One bracket on the back of a ball launcher carries both tow wheels and the foot of the telescopic handle, and it gets the knocks when renters pull the machine over kerbs. With the court and the machine's centre as datum, its mounting wall is 176 mm back at 55 mm height and leans 2.6° forward, with M5 threads 82 mm to each side at 76 and 104 mm up the wall; the M8 wheel axles are 203 mm back and 68 mm up, the wheels' middle planes are 128 mm to each side with 10 mm spacers inboard that begin at 106 mm, and the handle's foot, 160 mm wide, stands at 59 mm height, 192 mm back, on two M5 screws 72 mm apart and 195 mm back. Each wheel may see 320 N and the handle 400 N downward, a battery tray begins 116 mm up the wall, and 2,000 are made a year.

Three jobs share one folded sheet: a back plate on the wall, an ear at each side for an axle, and a shelf for the handle. That keeps axles and handle in line without any setting.

The wheel's load acts 23.5 mm outside the ear's middle, so 320 N twists the ear with 7.5 N m. In 3 mm sheet and 40 mm of height that is 7,500 / 120 = 63 MPa of shear, which S235 bears; at 2 mm it would be about 138 MPa, just past its shear yield. The handle's 400 N bends the 160 mm wide shelf with only about 400 × 16 / 240 = 27 MPa.

The ears' outer faces are at 106 mm, where the spacers begin, and have 8.3 mm holes for the axles. Notches separate ears and shelf, so each bends freely. Nuts pressed into the shelf take the handle's screws. The bracket is laser-cut, bent, tumbled and powder coated.

The model, in CadQuery:

```python
"""Axle bracket."""

import math
import cadquery as cq

HANDLE_Y = 192
AXLE_Y = 203
AXLE_Z = 68
HEM_Z = 55
REAR_Y, REAR_DRAFT = 176, 2.6  # the frame's flat rear wall at the hem
THICK = 3
AXLE_EAR_X, AXLE_EAR_H, AXLE_BRACKET_Z, AXLE_BRACKET_TOP, SHELF_HALF, SHELF_Y = 106, 40, 56, 113, 80, 208
BLOCK_SCREW_X = 36


def tan(degrees):
    return math.tan(math.radians(degrees))


def rear_y(z, out=0):
    """The frame's rear wall at a height, or a plane that lies so far outside it."""
    return REAR_Y - (z - HEM_Z) * tan(REAR_DRAFT) + out / math.cos(math.radians(REAR_DRAFT))


REAR_OUT = cq.Vector(0, math.cos(math.radians(REAR_DRAFT)), math.sin(math.radians(REAR_DRAFT)))
REAR = cq.Plane(origin=(0, rear_y(0), 0), xDir=(-1, 0, 0), normal=REAR_OUT)  # y runs up along the wall; z points backward

CLEARANCE = {3: 3.4, 4: 4.5, 5: 5.5, 6: 6.6, 8: 8.5, 10: 10.5}
CLINCH = {4: (5.4, 7.9, 2), 5: (6.4, 8.7, 2), 6: (8.7, 11, 4)}  # self-clinching nuts: shank, body, height


def round_edges(body, points, radius):
    """Rounds the edges whose middles lie at the points."""
    edges = [body.edges(cq.selectors.NearestToPointSelector(point)).val() for point in points]
    return body.newObject(edges).fillet(radius)


# heights measured along the sloping wall
low, ear, top = (z / math.cos(math.radians(REAR_DRAFT)) for z in (AXLE_BRACKET_Z, AXLE_BRACKET_Z + AXLE_EAR_H, AXLE_BRACKET_TOP))
right = [(SHELF_HALF, low), (SHELF_HALF, low + 9), (AXLE_EAR_X - 14, low + 9), (AXLE_EAR_X - 14, low), (AXLE_EAR_X, low), (AXLE_EAR_X, ear), (AXLE_EAR_X - 14, ear), (AXLE_EAR_X - 14, top)]
outline = right + [(-x, v) for x, v in right[::-1]]

# wall plate with its screw holes
profile = (
    cq.Sketch()
    .polygon(outline + outline[:1])
    .vertices(cq.selectors.BoxSelector((-AXLE_EAR_X + 10, low + 5, -1), (AXLE_EAR_X - 10, ear + 5, 1)))
    .fillet(2)
    .reset()
    .vertices(">Y")
    .fillet(6)
    .reset()
    .push([(x, v) for x in (-82, 82) for v in (76, 104)])
    .circle(CLEARANCE[5] / 2, mode="s")
    .reset()
)
plate = cq.Workplane(REAR).placeSketch(profile).extrude(THICK)

# shelf under the handle, with holes for clinch nuts
root_y = rear_y(AXLE_BRACKET_Z)
shelf = (
    cq.Workplane("XY", origin=(0, root_y, AXLE_BRACKET_Z))
    .box(2 * SHELF_HALF, SHELF_Y - root_y, THICK, centered=(True, False, False))
    .edges("|Z and >Y")
    .fillet(3)
)
nut_holes = (
    cq.Workplane("XY", origin=(0, HANDLE_Y + 3, AXLE_BRACKET_Z - 1))
    .pushPoints([(-BLOCK_SCREW_X, 0), (BLOCK_SCREW_X, 0)])
    .circle(CLINCH[5][0] / 2)
    .extrude(THICK + 2)
)

# ears for the axle
middle = (low + ear) / 2
ears = (
    cq.Workplane(REAR)
    .pushPoints([(side * (AXLE_EAR_X - THICK / 2), middle) for side in (-1, 1)])
    .rect(THICK, ear - low)
    .extrude(AXLE_Y + 12 - root_y)
    .faces(cq.selectors.DirectionMinMaxSelector(REAR_OUT))
    .edges("|X")
    .fillet(9)
)
axle_hole = cq.Workplane("YZ").center(AXLE_Y, AXLE_Z).circle(8.3 / 2).extrude(AXLE_EAR_X + 1, both=True)

bracket = plate.union(shelf).union(ears)

# bends: inside radius THICK, outside radius 2 * THICK
outside = [cq.Vector(0, root_y, AXLE_BRACKET_Z)]
outside += [REAR.toWorldCoords((side * AXLE_EAR_X, middle, 0)) for side in (-1, 1)]
inside = [cq.Vector(0, rear_y(AXLE_BRACKET_Z + THICK, THICK), AXLE_BRACKET_Z + THICK)]
inside += [REAR.toWorldCoords((side * (AXLE_EAR_X - THICK), middle, THICK)) for side in (-1, 1)]
bracket = round_edges(bracket, outside, 2 * THICK)
bracket = round_edges(bracket, inside, THICK)

result = bracket.cut(axle_hole).cut(nut_holes)
```
